We need the piece that holds a swivel castor under each corner of a laboratory pumping cart's platform. Measure from the point where the castor's stem axis meets its flat top. The platform's flat underside is 23.5 mm above that point. Two skirts, square to each other, have their inner faces 21.5 mm from the axis on the outer sides of the corner, and their lower edges are level with the castor's top.

The stem is M8 and rises 15 mm. Its washer and 13 mm nut go on after the platform has been coated, from the side facing the cart's middle. The wheel touches the floor 22 mm from the axis, in any direction.

On an uneven floor one corner takes about 420 N: half of the 52.5 kg station (258 N) and 81% of a 20 kg chamber (159 N). The cart stays indoors. Make 1,600 a year.

The stem must hang 23.5 mm below the platform, with room for a nut above its seat. A Z of 3 mm DC01 does this with two bends and no press tool, and it welds readily to the platform. The lower leg takes the stem in an 8.4 mm hole, and the upper flange lies under the platform.

The lower leg also runs out 21.5 mm to the skirt and is welded there. Held by its web alone, it would bend when the wheel trails outward: the lever to the web's middle is 25.5 + 22 = 47.5 mm, and 420 N × 47.5 mm / (37 × 3² / 6 mm³) is about 360 MPa. DC01 yields at 280 MPa at most.

The upper flange turns away from the stem and one side is open, so a spanner reaches the nut. The width of 37 mm leaves 3 mm to the second skirt. The bracket is tumbled before welding and powder coated with the platform.

The model, in build123d:

```python
"""Castor bracket."""

import functools
from build123d import *

PLATFORM = 500
DECK = 96
DECK_T = 2.5
CASTOR_BRACKET_T = 3
CASTOR_AT = 226
CASTOR_H = 70
ALONG_X = Plane.YZ
CUT = Mode.SUBTRACT
MIDDLE = [(0, 0)]


def rod(d, z0, z1, spots=MIDDLE, on=Plane.XY, mode=Mode.ADD):
    with BuildSketch(on.offset(z0)) as circles:
        with Locations(*spots):
            Circle(d / 2)
    extrude(circles.sketch, z1 - z0, dir=on.z_dir, mode=mode)


def bore(d, z0, z1, spots=MIDDLE, on=Plane.XY):
    rod(d, z0, z1, spots, on, CUT)


def prism(outline, z0, z1, radius=0, on=Plane.XY, mode=Mode.ADD):
    """A polygon extruded; radius is one for all corners, or one for each."""
    radii = radius if isinstance(radius, list) else [radius] * len(outline)
    with BuildSketch(on.offset(z0)) as section:
        Polygon(*outline, align=None)
        for corner, r in zip(outline, radii):
            if r:
                fillet(section.vertices().sort_by_distance((*corner, 0))[0], r)
    extrude(section.sketch, z1 - z0, dir=on.z_dir, mode=mode)


def beside(line, distance):
    """The polyline that runs at a distance to the left of this one."""
    ways = [(Vector(b) - Vector(a)).normalized() for a, b in zip(line, line[1:])]
    mitres = [(a + b) / (1 + a.dot(b)) for a, b in zip([ways[0], *ways], [*ways, ways[-1]])]
    return [(x - distance * m.Y, y + distance * m.X) for (x, y), m in zip(line, mitres)]


def folded(line, t, z0, z1, on=Plane.XY, radius=None):
    """Bent sheet: line is one face of its section, and the metal lies to the left of it."""
    r = radius or t
    lefts = [(Vector(b) - Vector(a)).cross(Vector(c) - Vector(b)).Z > 0 for a, b, c in zip(line, line[1:], line[2:])]
    near, far = ([0, *(r if left == inside else r + t for left in lefts), 0] for inside in (False, True))
    prism([*line, *beside(line, t)[::-1]], z0, z1, near + far[::-1], on)


@functools.cache
def make_castor_bracket():
    rise = DECK - DECK_T - CASTOR_BRACKET_T - CASTOR_H
    with BuildPart() as bracket:
        folded([(CASTOR_AT + DECK_T - PLATFORM / 2, 0), (27, 0), (27, rise), (44, rise)], CASTOR_BRACKET_T, -18.5, 18.5, ALONG_X)
        bore(8.4, 0, CASTOR_BRACKET_T)
    return bracket.part


result = make_castor_bracket()
```
